- Joins a ducted thruster to the side of an underwater probe's round housing.
- Datum: the housing's axis, at the thruster's mid-height; x points to the thruster.
- Housing: 130 mm outside, with blind M3 threads 5.3 mm deep at ±20° and ±27 mm in height.
- Thruster: its axis is at x = 120 mm. Its flat foot, 28 mm wide, lies at x = 74 and has M3 inserts at y ±9, z ±13 mm. These screws can only come from the housing's side.
- The 4.5 mm motor lead comes through the thruster at z = 11.5 and bends down on a 14 mm radius, so it leaves the foot's face at about z = 9, already sloping. It must run down along the housing, its middle at x = 68, without being pinched.
- Loads: 20 N of thrust, up or down. People also carry the 6 kg probe by a duct, so allow 60 N.
- Seawater to 15 m; 120 a year.

One side is a cylinder, the other a flat, with screws going in from both. Printing in PA12 powder makes that in one piece with no mould for 120 a year, and nylon does not corrode against the housing.

The saddle is 70 mm high and 6 mm thick, with a raised pad 28 mm wide for the foot. Carried by the duct, it sees 60 N x 55 mm = 3.3 N m. The housing screws are 54 mm apart in height, so each of the pulling pair takes 30 N. Their heads are sunk, with 3.5 mm of nylon beneath.

The thruster's four screws go in first, from behind. Their heads lie in pockets clear of the housing, with 5 mm of nylon under each.

A slot through the pad lets the motor lead in, and a groove 5.5 mm wide and almost 6 mm deep takes it down the back. The lead has about 1 mm of room, so the saddle does not press on it.

CAD program (CadQuery, mm):

```python
"""Thruster mount. The red saddle, about the probe's axis."""

import math
import cadquery as cq

CLEAR = {2.5: 2.9, 3: 3.4, 4: 4.5, 5: 5.5, 6: 6.6, 8: 8.4, 10: 10.2, 12: 12.2, 16: 16.25, 20: 20.5}
PROBE_R = 65
MOUNT_H, MOUNT_T, MOUNT_ANGLE, MOUNT_FACE, MOUNT_PAD = 70, 6, 27, 74, 28
MOUNT_SCREW_ANGLE, MOUNT_SCREW_Z, MOUNT_SEAT_R = 20, 27, 68.5
FOOT_SCREW_Y, FOOT_SCREW_Z, FOOT_SEAT = 9, 13, 69
MOTOR_LEAD_D = 4.5
MOTOR_LEAD_Z = 11.5
MOTOR_LEAD_R = 68


def polar(radius, angle):
    return radius * math.cos(math.radians(angle)), radius * math.sin(math.radians(angle))


def radial(radius, angle, z):
    """A place on a round wall, its z axis pointing outward."""
    return cq.Plane(origin=(*polar(radius, angle), z), xDir=(*polar(1, angle + 90), 0), normal=(*polar(1, angle), 0))


def corners(x, y):
    return [(sx * x, sy * y) for sx, sy in ((1, 1), (-1, 1), (-1, -1), (1, -1))]


MOUNT_SCREWS = [(side * MOUNT_SCREW_ANGLE, level * MOUNT_SCREW_Z) for side, level in corners(1, 1)]


def bored(place, diameter, depth, above=1):
    """A plain hole below a place."""
    return cq.Workplane(place).workplane(offset=-depth).circle(diameter / 2).extrude(depth + above)


outer_r = PROBE_R + MOUNT_T
pad_angle = math.degrees(math.asin(MOUNT_PAD / 2 / outer_r))  # where the pad leaves the round back
mid_angle = (MOUNT_ANGLE + pad_angle) / 2

mount = (
    cq.Workplane("XY", origin=(0, 0, -MOUNT_H / 2))
    .moveTo(*polar(PROBE_R, -MOUNT_ANGLE))
    .lineTo(*polar(outer_r, -MOUNT_ANGLE))
    .threePointArc(polar(outer_r, -mid_angle), polar(outer_r, -pad_angle))
    .lineTo(MOUNT_FACE, -MOUNT_PAD / 2)
    .lineTo(MOUNT_FACE, MOUNT_PAD / 2)
    .lineTo(*polar(outer_r, pad_angle))
    .threePointArc(polar(outer_r, mid_angle), polar(outer_r, MOUNT_ANGLE))
    .lineTo(*polar(PROBE_R, MOUNT_ANGLE))
    .threePointArc((PROBE_R, 0), polar(PROBE_R, -MOUNT_ANGLE))
    .close()
    .extrude(MOUNT_H)
)
outline = (
    cq.Workplane("YZ")
    .rect(2 * (PROBE_R + MOUNT_T) * math.sin(math.radians(MOUNT_ANGLE)) + 1, MOUNT_H)
    .extrude(MOUNT_FACE)
    .edges("|X")
    .fillet(5)
)
mount = mount.intersect(outline)

for angle, z in MOUNT_SCREWS:
    seat = radial(MOUNT_SEAT_R, angle, z)
    mount = mount.cut(bored(seat, 7.5, 0, 4)).cut(bored(seat, CLEAR[3], MOUNT_T))
for y, z in corners(FOOT_SCREW_Y, FOOT_SCREW_Z):
    seat = cq.Plane(origin=(FOOT_SEAT, y, z), xDir=(0, 1, 0), normal=(-1, 0, 0))
    mount = mount.cut(bored(seat, 6.2, 0, 8)).cut(bored(seat, CLEAR[3], MOUNT_T))

# a window and a groove for the motor's lead
window = (
    cq.Workplane("YZ", origin=(PROBE_R - 1, 0, MOTOR_LEAD_Z - 7))
    .slot2D(14 + MOTOR_LEAD_D + 1, MOTOR_LEAD_D + 1, 90)
    .extrude(2 * MOUNT_T)
)
groove = (
    cq.Workplane("XY")
    .box(9.5, MOTOR_LEAD_D + 1, MOUNT_H, centered=(True, True, False))
    .translate((MOTOR_LEAD_R - 2, 0, -MOUNT_H))
)
mount = mount.cut(window).cut(groove)

result = mount
```
